- A short fixed axle for the inner of two wheels that carry the top run of a rubber track.
- All distances run from the track's middle plane toward the hull.
- It stands on a 40 mm square steel tube with a 4 mm wall, whose face is at 20 and has a 14 mm hole.
- The wheel's bearing has a bore of 20 and lies between 35.4 and 56. Its inner ring must be held both ways.
- The hull's wall is at 99. The wheel is 32 mm wide and has to be slipped in between stub and wall, then pushed on.
- Load: about 40 N, half the top run's weight at 3 g.
- Mud and water. 400 are needed a year.

The load is small, so the bearing's bore and the room for fitting the wheel decide the shape. The stub is turned from S355 bar, which welds well to the tube.

A 13.9 mm spigot, 3 mm long, drops into the tube's hole and centres the stub for welding. A shoulder of 28 mm then runs from the tube's face to 35.4, where the bearing's inner ring stops. The seat is 19.98 mm, for a sliding fit.

A lock nut 10 mm thick outside the bearing would take the stub to 66 and leave 33 mm to the hull, only 1 mm more than the wheel. A circlip in a 19 mm groove at 56 lets the stub end at 59.5. That leaves 39.5 mm, so the wheel goes in with 7.5 mm to spare.

The part in OpenSCAD (millimetres):

```openscad
// Inner stub. A circlip keeps its wheel, so that it ends 7.5 further from the hull than a wheel is wide.

$fn = 96;

WHEEL_BEARING = [20, 47, 20.6];
NUT_U = 56;
BEARING_U = NUT_U - WHEEL_BEARING[2];
AXLE_D = 19.98;
STUB_END = 59.5;
STUB_CLIP = [19, 1.2, 2.6];  // DIN 471, 20: groove, thickness, width
STUB_SPIGOT = [14, 3];
BOSS_D = 28;
GUIDE = [40, 40];

// Its spigot sits in the hole of the square tube.
foot = GUIDE[0] / 2;
spigot = STUB_SPIGOT[0] - 0.1;
root = foot - STUB_SPIGOT[1];

STUB_GROOVE = [NUT_U, NUT_U + STUB_CLIP[1] + 0.1];

// [diameter, z]
INNER_STUB_PROFILE = [
    [0, root],
    [spigot - 1, root],
    [spigot, root + 0.5],
    [spigot, foot],
    [BOSS_D - 1, foot],
    [BOSS_D, foot + 0.5],
    [BOSS_D, BEARING_U - 0.5],
    [BOSS_D - 1, BEARING_U],
    [AXLE_D, BEARING_U],
    [AXLE_D, STUB_GROOVE[0]],
    [STUB_CLIP[0], STUB_GROOVE[0]],
    [STUB_CLIP[0], STUB_GROOVE[1]],
    [AXLE_D, STUB_GROOVE[1]],
    [AXLE_D, STUB_END - 0.5],
    [AXLE_D - 1, STUB_END],
    [0, STUB_END]
];

rotate_extrude()
    polygon([for (p = INNER_STUB_PROFILE) [p[0] / 2, p[1]]]);
```
